Dust from a gear shop must not follow a measuring machine's probe arm into its guides. This part wipes the arm's sleeve where it passes through a collar.

- The sleeve is painted aluminium, 94 mm wide and 96 mm high, with 4 mm corner radii. It slides 250 mm at up to 100 mm/s and never leaves the part.
- Two screw heads in each side of the sleeve, 7.6 mm across and 2.2 mm high, pass at mid-height.
- The part is held flat between the collar and a frame, both 118 mm high; the frame is 114 mm wide. Their windows are 101 x 100 mm, centred on the sleeve, and four M3 screws join them at 105 x 109 mm.
- Drag must stay small beside the arm's 120 N motor, since the machine has to repeat within 1 µm.
- Room at 20 °C, some oil mist.
- 40 a year.

A flat piece of 0.5 mm nitrile rubber does this job. Nitrile stands oil, and the outline can be cut from sheet with a knife, so no die or mould is bought for 40 pieces a year.

The opening is 93.4 x 95.4 mm, 0.3 mm smaller than the sleeve on every side, with 3.7 mm corners that keep the same bite round the sleeve's 4 mm ones. Outside the clamped area the lip is free over 3.8 mm at the sides and 2.3 mm above and below. Thin rubber with so little bite bends instead of gripping; I estimate 4 N of drag, still to be tested.

The screw heads would lift and tear a closed lip. Two notches, 10 mm high, let them through with 1.2 mm to spare above and below and 0.8 mm at the tip. The price is a small unwiped strip on each side.

Four 3.4 mm holes take the frame's screws.

The part in build123d (millimetres):

```python
"""Sleeve wiper. A thin lip on the collar's back, where the sleeve never leaves it; it drags about 4 N. Two notches pass the sleeve's screws."""

import math
from collections import defaultdict
from build123d import *

SHEET = 2
PROBE_Y, PROBE_Z = 307, 1065
Y_TRAVEL = (-143, 107)
BLOCK_H = 40
SLIDE_X = 860
SLIDE_L = 546
SLIDE_NOSE = 10  # room for the wiper before the front stop
ARM_RISE = 45
SLEEVE_W = 94
SLEEVE_H = 96
SHUTTER_X = 517
COLLAR_H, WIPER_W, COLLAR_SET = 118, 114, 3
WIPER_T, WIPER_BITE = 0.5, 0.3
HEADS = {
    "ISO4762": {3: (5.5, 3, 2.5), 4: (7, 4, 3), 5: (8.5, 5, 4), 6: (10, 6, 5), 8: (13, 8, 6), 10: (16, 10, 8), 12: (18, 12, 10), 16: (24, 16, 14)},
    "ISO7380": {3: (5.7, 1.65, 2), 4: (7.6, 2.2, 2.5), 5: (9.5, 2.75, 3), 6: (10.5, 3.3, 4)},
}
CAP, BUTTON = HEADS
CLEARANCE = {3: 3.4, 4: 4.5, 5: 5.5, 6: 6.6, 8: 9, 10: 11, 12: 13.5, 16: 17.5}
RIGHT = (1, 0, 0)
LEFT = (-1, 0, 0)
UP = (0, 0, 1)
STANDING = (Align.CENTER, Align.CENTER, Align.MIN)
CUT = Mode.SUBTRACT


def facing(point, normal, along=None):
    """A place whose z axis is the normal; on an upright face its y axis points up."""
    along = along or (Vector(UP).cross(Vector(normal)) if normal[0] or normal[1] else RIGHT)
    return Location(Plane(point, x_dir=along, z_dir=normal))


def pair(apart, middle=0):
    return middle - apart / 2, middle + apart / 2


def grid(at, xs, ys, z=0):
    return [at * Pos(x, y, z) for x in xs for y in ys]


SCREW_PLACES = defaultdict(list)


class Screws:
    """Like screws at one joint. Each mouth lies on the tapped face, z toward the head, which bears grip above it in a counterbore sink deep."""

    def __init__(self, d, length, grip, mouths, sink=0, head=CAP):
        self.d, self.length, self.grip, self.mouths, self.sink, self.head = d, length, grip, mouths, sink, head
        self.sink_d = math.ceil(HEADS[head][d][0] + 1)
        places = SCREW_PLACES[head, d, length]
        self.names = [f"{screw_name(head, d, length)}-{len(places) + k + 1}" for k in range(len(mouths))]
        places += [mouth * Pos(0, 0, grip) for mouth in mouths]


def screw_name(head, d, length):
    return f"{'Cap' if head == CAP else 'Button'} screw M{d}x{length}"


SLIDE_AT = Pos(SLIDE_X + (sum(Y_TRAVEL) - SLIDE_NOSE) / 2, PROBE_Y, PROBE_Z + ARM_RISE + BLOCK_H)
COLLAR_AT = facing((SLIDE_AT.position.X - SLIDE_L / 2, PROBE_Y, PROBE_Z), LEFT)
WIPER_FRAMES = [facing((SHUTTER_X + COLLAR_SET, PROBE_Y, PROBE_Z), LEFT), COLLAR_AT * Rot(0, 180, 0) * Pos(0, 0, WIPER_T)]
WIPER_AT = WIPER_FRAMES[1] * Pos(0, 0, -WIPER_T)
BEZEL_SCREWS, WIPER_SCREWS = (Screws(3, 8, grip, grid(at, pair(WIPER_W - 9), pair(COLLAR_H - 9)), head=BUTTON)
                              for at, grip in ((WIPER_FRAMES[0], SHEET), (WIPER_AT, WIPER_T + SHEET)))


def disc(d, zs, at=(Pos(),), mode=Mode.ADD):
    with Locations(*[place * Pos(0, 0, zs[0]) for place in at]):
        Cylinder(d / 2, zs[1] - zs[0], align=STANDING, mode=mode)


def slab(w, h, zs, r, at=(Pos(),), mode=Mode.ADD):
    """A rectangle with round corners, extruded at each place."""
    with BuildSketch(*[Plane(place * Pos(0, 0, zs[0])) for place in at]) as outline:
        RectangleRounded(w, h, r)
    extrude(outline.sketch, zs[1] - zs[0], mode=mode)


def seen_from(at, places):
    return [at.inverse() * place for place in places]


def clearance_holes(at, *groups):
    for screws in groups:
        mouths = seen_from(at, screws.mouths)
        disc(CLEARANCE[screws.d], (0, screws.grip), mouths, CUT)
        if screws.sink:
            disc(screws.sink_d, (screws.grip, screws.grip + screws.sink), mouths, CUT)


with BuildPart() as wiper:
    slab(WIPER_W, COLLAR_H, (0, WIPER_T), 4)
    slab(SLEEVE_W - 2 * WIPER_BITE, SLEEVE_H - 2 * WIPER_BITE, (0, WIPER_T), 2 * SHEET - WIPER_BITE, mode=CUT)
    slab(SLEEVE_W + 6, 10, (0, WIPER_T), 2, mode=CUT)
    clearance_holes(WIPER_AT, WIPER_SCREWS)

result = wiper.part
```
